Inside a benchtop flow cytometer, a 20 mW blue laser beam crosses open space before it reaches the glass plate that joins it with a red beam. Design the piece that encloses this stretch and backs the glass, so that no stray light gets out.

It sits on a flat step of the beam combiner, 21 mm wide. Take the origin on that step, below the point where the glass's front face crosses the combiner's axis; x follows the beam, y points right.

- Glass: 2 mm thick, 19 mm high, at 45 degrees, its front facing forward and right. It is bonded and must not be touched.
- Blue beam: 8 mm above the step, at y = -0.67.
- Laser: front face at x = -41. The step itself ends at x = -31.
- Combiner: 3.4 mm holes at (-23, ±6.5), from which M3 screws stand 5 mm out of the step.

The red beam comes from the right, and a little of it leaks through the glass. It carries no load. Yearly quantity is 600.

Light must neither leave the beam's path nor bounce about in it. A solid block with a hole for the beam does both jobs, so I mill one from aluminium 6061-T6 and anodise it black.

The block is 21 mm wide like the step and 19 mm high like the glass. Its front is cut at 45 degrees and stays 0.2 mm behind the glass, close enough to back it without touching. Red light that leaks through lands on black metal at the mouth of the hole. The little blue that the glass reflects goes sideways into the wall of the hole.

At the other end the block runs 9.7 mm past the step and stops 0.3 mm short of the laser, so hardly any of the beam is open.

The hole is 6 mm wide and lies on the combiner's axis. The blue beam runs 0.67 mm beside it and still has 2.3 mm to the nearer wall. Two M3 threads in the underside, 6 mm deep, take the screws from below and pass either side of the hole. The screws have 0.2 mm of play in the combiner's holes, as much as the gap to the glass, and if the block turns in that play, its front tip swings up to 0.8 mm toward the glass. So the block is pushed to the left, away from the glass, and its sides are kept parallel to the step's while the screws are tightened. The sharp tip of the 45 degree cut is blunted.

The part in CadQuery (millimetres):

```python
"""Shroud. The origin is on the combiner's underside; the brief's origin lies at (1, 0, 19) here."""

import math

import cadquery as cq

PITCH = {2.5: 0.45, 3: 0.5, 4: 0.7, 5: 0.8, 6: 1, 6.35: 0.907, 12: 1}
BEAM = 27
TAP_DEEP = 6
COMBINER_W = 21
COMBINER_H = 38
STEP_Z = 19
MIRROR_X = 1
MIRROR_T = 2
SHROUD_END, SHROUD_SCREWS = -39.7, [(-22, -6.5), (-22, 6.5)]


def tapped(d, deep):
    """A tapped hole, going up from the origin, that ends in the drill's point."""
    drill = d - PITCH[d]
    drill_deep = deep + 3 * PITCH[d]
    return (
        cq.Workplane("XZ")
        .polyline(
            [
                (0, 0),
                (d / 2, 0),
                (d / 2, deep),
                (drill / 2, deep),
                (drill / 2, drill_deep),
                (0, drill_deep + 0.3 * drill),
            ]
        )
        .close()
        .revolve(360, (0, 0), (0, 1))
    )


# The block's front is cut at 45 degrees, on the line x + y = back, 0.2 behind the glass
back = MIRROR_X - math.sqrt(2) * (MIRROR_T + 0.2)
side = COMBINER_W / 2

result = (
    cq.Workplane("XY", origin=(0, 0, STEP_Z))
    .polyline(
        [
            (SHROUD_END, -side),
            (7, -side),
            (7, back - 7),
            (back - side, side),
            (SHROUD_END, side),
        ]
    )
    .close()
    .extrude(COMBINER_H - STEP_Z)
)

beam = cq.Workplane("YZ", origin=(0, 0, BEAM)).circle(6 / 2).extrude(50, both=True)
result = result.cut(beam)

for x, y in SHROUD_SCREWS:
    result = result.cut(tapped(3, TAP_DEEP).translate((x, y, STEP_Z)))
```
